Bearings and rings of 50 to 280 mm, up to 20 kg (196 N) and heated to 180 °C, lie on this plate while induction windings 3.5 mm below its underside heat them through it; 4,000 a year are needed. Measured from its axis and underside, it lies in a housing recess 353.6 mm across and 1 mm deep, over six M4 threads at radius 169 mm (38.4°, 71° and 140.4° either side of the front) and a soft 4 mm sealing cord at radius 162 mm in a groove 2.6 mm deep. A hub 22 mm across on the axis and ten small supports at radius 103 mm carry it from below, and oil, swarf and dropped bearings are usual.

The plate must pass the magnetic field, so it can't be metal, and every millimetre of it moves the work away from the copper. Glass-ceramic stands more heat but chips under a dropped bearing. I mould PPS-GF40, which bears 220 °C for long periods.

At 4 mm thick it puts the work 7.5 mm above the copper. The widest span is about 90 mm, from hub to supports. With 196 N in the middle of a strip as wide as it is long, and 3.65 mm left under an engraved circle, the stress is 6 x 196 / (4 x 3.65²) = 22 MPa. The hot material keeps roughly 50 MPa.

The plate is 352 mm across and stands 3 mm above the housing, so a ring never rests on the rim beside it. Four engraved circles, 92 to 320 mm across, help to centre the work. The countersinks are 10 mm wide and sink the screw heads 0.5 mm below the face, where a sliding ring can't catch them.

The part in CadQuery (millimetres):

```python
"""Top plate."""

import math
import cadquery as cq

DRAFT = 1
PLATE_D = 352
PLATE_T = 4
PLATE_EDGE = 1.5
CIRCLE_DS = (92, 168, 244, 320)
CIRCLE_W, CIRCLE_DEPTH = 1.2, 0.35
CIRCLE_BREAK = 55  # degrees of the third circle left open, toward the rear (+y)
PLATE_SCREW_R, PLATE_SCREW_ANGLES = 169, (38.4, 71, 140.4)  # either side of the front (-y)
PLATE_SINK_D = 10
PLATE_HOLE = 4.5


def sin(angle):
    return math.sin(math.radians(angle))


def cos(angle):
    return math.cos(math.radians(angle))


def tan(angle):
    return math.tan(math.radians(angle))


def either_side(radius, angles):
    """Points about the plate's axis, at each angle to the left and the right of the front (-y)."""
    return [(s * radius * sin(a), -radius * cos(a)) for a in angles for s in (-1, 1)]


PLATE_SCREWS = either_side(PLATE_SCREW_R, PLATE_SCREW_ANGLES)


def plate_moulding():
    plate = (
        cq.Workplane("XZ")
        .polyline([(0, 0), (PLATE_D / 2, 0), (PLATE_D / 2 - PLATE_T * tan(DRAFT), PLATE_T), (0, PLATE_T)])
        .close()
        .revolve(360, (0, 0), (0, 1))
        .faces(">Z")
        .edges()
        .chamfer(PLATE_EDGE)
    )
    for d in CIRCLE_DS:  # centring circles, engraved
        gap = CIRCLE_BREAK if d == CIRCLE_DS[2] else 0
        groove = (
            cq.Workplane("YZ")
            .polyline([
                (d / 2, PLATE_T - CIRCLE_DEPTH),
                (d / 2 + CIRCLE_W / 2, PLATE_T),
                (d / 2 - CIRCLE_W / 2, PLATE_T),
            ])
            .close()
            .revolve(360 - gap, (0, 0), (0, 1))
            .rotate((0, 0, 0), (0, 0, 1), gap / 2)
        )
        plate = plate.cut(groove)
    return plate


def make_top_plate():
    return (
        plate_moulding()
        .copyWorkplane(cq.Workplane("XY", origin=(0, 0, PLATE_T)))
        .pushPoints(PLATE_SCREWS)
        .cskHole(PLATE_HOLE, PLATE_SINK_D, 90)  # ISO 10642 M4
    )


result = make_top_plate()
```
